- Lifts one corner of a toy quadcopter, turning clockwise seen from above: 0.44 N at 6,100 rpm, with 4.5 mN m at the shaft.
- Drive sleeve, with z = 0 at the propeller's underside: 3.6 mm round up to z = 4, then two flats 2.8 mm apart up to z = 7.6. A 1.4 x 4 mm screw (head 2.7 mm across, 1.15 high) enters its end from above.
- Neighbouring rotor axes are 160 mm away. A guard rod curves round the axis with its inner edge at 76.6 mm; its two ends hook inward to 74.8 mm.
- Below, a motor cover reaches z = -0.5 out to 17 mm from the axis.
- It hits furniture and fingers, and lands upside down. The user replaces it with a small screwdriver.
- 200,000 a year.

Blades that strike things should bend and spring back, so I mould the propeller in PP in one piece.

It has two blades of 65.5 mm radius, which leaves about 11 mm to the guard's rod and 9 mm to its hooked ends. The chord is widest, about 19 mm, near a third of the radius and narrows toward the tip. The pitch falls from about 19 degrees there to under 10 at the tip, since the tip moves faster through the air. The straight edge is the high, leading one for clockwise rotation. Thickness runs from 1.6 mm at the root to 0.8 at the tip.

The hub is 5.6 mm across and 10 mm long. Its bore is round at the bottom, with two flats above, each with 0.15 mm of play in all. The flats take the torque, so the screw only holds the propeller down. The screw bears on 1 mm of plastic, and its head is sunk in a well, below the hub's top.

CAD program (FreeCAD, mm):

```python
"""Clockwise propeller."""

import math

import FreeCAD as App
import Part
from FreeCAD import Vector

DRAFT = 1
PLAY = 0.1  # on each side, between mouldings that nest
FIT = 2 * PLAY  # of a peg in its hole
LEAD_IN = 0.3
SMALL_CLEAR = 1.6
SMALL_WELL = 3.1
SEAT = 1  # plastic under a screw's head
SHAFT_TOP = 23
KEY_D = 3.6
KEY_FLATS = 2.8
KEY_L = 7.6
KEY_PLAY = 0.15
PROP_Z, HUB_D, HUB_L = 19, 5.6, 10
PROP_R, LEADING_Y = 65.5, -4.7
BLADE_KINK, BLADE_ROOT, BLADE_TIP_Y, BLADE_TAPER_X = (18.5, 14.2), 4, 5, 46
BLADE = [
    (0, 6.5, 1.8, 1.8, 0.7, 1.6), (9.5, 11, 1.2, 5.5, 1, 1.4), (19, 15.5, 0.9, 8.6, 1.2, 1.2), (28.5, 14, 0.9, 7.4, 1.1, 1.1),
    (38, 12, 0.9, 6, 0.9, 1), (47.5, 10.2, 1, 4.8, 0.7, 0.9), (57, 8.4, 1, 3.9, 0.6, 0.85), (66.5, 6.6, 1, 3.2, 0.5, 0.8),
]
BLADE_EDGE, BLADE_SPARE = 0.5, 1


def post(diameter, start, end, draft=DRAFT / 2):
    """A drafted round along z that has this diameter at its free end."""
    tip = diameter / 2
    root = tip + abs(end - start) * math.tan(math.radians(draft))
    low, high = (root, tip) if end > start else (tip, root)
    return Part.makeCone(low, high, abs(end - start), Vector(0, 0, min(start, end)))


def bezier(*poles):
    curve = Part.BezierCurve()
    curve.setPoles(list(poles))
    return curve.toShape()


def line(start, end):
    return Part.LineSegment(start, end).toShape()


def blade_section(row, hand):
    """A cambered section, a little wider than the blade."""
    x, trailing, nose_drop, tail_drop, camber, thick = row
    nose = Vector(x, LEADING_Y - BLADE_SPARE - 0.8, HUB_L - nose_drop)
    tail = Vector(x, trailing, HUB_L - tail_drop)
    if hand < 0:
        nose, tail = Vector(-x, -tail.y, tail.z), Vector(-x, -nose.y, nose.z)

    def poles(edge, middle):
        return (
            nose + Vector(0, 0, edge),
            (nose + tail) * 0.5 + Vector(0, 0, 2 * (camber + middle) - edge),
            tail + Vector(0, 0, edge),
        )

    upper, lower = poles(BLADE_EDGE / 2, thick / 2), poles(-BLADE_EDGE / 2, -thick / 2)
    return Part.Wire([bezier(*upper), line(upper[2], lower[2]), bezier(*lower), line(lower[0], upper[0])])


def blade_sheet():
    """Both blades as one twisted sheet."""
    sections = [blade_section(row, -1) for row in BLADE[:0:-1]] + [blade_section(row, 1) for row in BLADE]
    return Part.makeLoft(sections, True, False, False, 8)


def corner_arc(before, corner, after, radius):
    """Start, middle and end of the arc that rounds a corner."""
    u, v = (before - corner).normalize(), (after - corner).normalize()
    half_angle = u.getAngle(v) / 2
    leg = radius / math.tan(half_angle)
    middle = corner + (u + v).normalize() * (radius / math.sin(half_angle) - radius)
    return corner + u * leg, middle, corner + v * leg


def key_pocket():
    """The shaft's hole: round with a lead-in at its mouth, then with two flats."""
    radius, flat = (KEY_D + KEY_PLAY) / 2, (KEY_FLATS + KEY_PLAY) / 2
    floor = SHAFT_TOP - PROP_Z + FIT
    pocket = Part.makeCylinder(radius, KEY_L)
    for x in (flat, -flat - KEY_D):
        pocket = pocket.cut(Part.makeBox(KEY_D, 2 * KEY_D, KEY_L, Vector(x, -KEY_D, floor)))
    return pocket.fuse(Part.makeCone(radius + LEAD_IN, radius, LEAD_IN))


# plan
taper = Vector(BLADE_TAPER_X, LEADING_Y, 0)
tip_start = Vector(PROP_R, BLADE_TIP_Y - 3, 0)
tip = Vector(PROP_R, BLADE_TIP_Y, 0)
kink = Vector(BLADE_KINK[0], BLADE_KINK[1], 0)
root = Vector(BLADE_ROOT, -LEADING_Y, 0)
tip_arc = corner_arc(tip_start, tip, kink, 2)
kink_arc = corner_arc(tip, kink, root, 6)
half = [
    line(Vector(-BLADE_ROOT, LEADING_Y, 0), taper),
    bezier(taper, Vector(PROP_R - 3, LEADING_Y, 0), Vector(PROP_R, LEADING_Y + 2, 0), tip_start),
    line(tip_start, tip_arc[0]),
    Part.Arc(*tip_arc).toShape(),
    line(tip_arc[2], kink_arc[0]),
    Part.Arc(*kink_arc).toShape(),
    line(kink_arc[2], root),
]
other_half = [edge.rotated(Vector(0, 0, 0), Vector(0, 0, 1), 180) for edge in half]
plan = Part.Face(Part.Wire(half + other_half))

# propeller
propeller = plan.extrude(Vector(0, 0, HUB_L + 1)).common(blade_sheet())
propeller = propeller.fuse(post(HUB_D, HUB_L - 1.2, 0, DRAFT / 2))
propeller = propeller.fuse(post(HUB_D, HUB_L - 1.4, HUB_L, DRAFT))
propeller = propeller.cut(key_pocket())
propeller = propeller.cut(post(SMALL_WELL, HUB_L + 1, KEY_L + SEAT))
propeller = propeller.cut(Part.makeCylinder(SMALL_CLEAR / 2, HUB_L + 1))

result = propeller
Part.show(result)
```
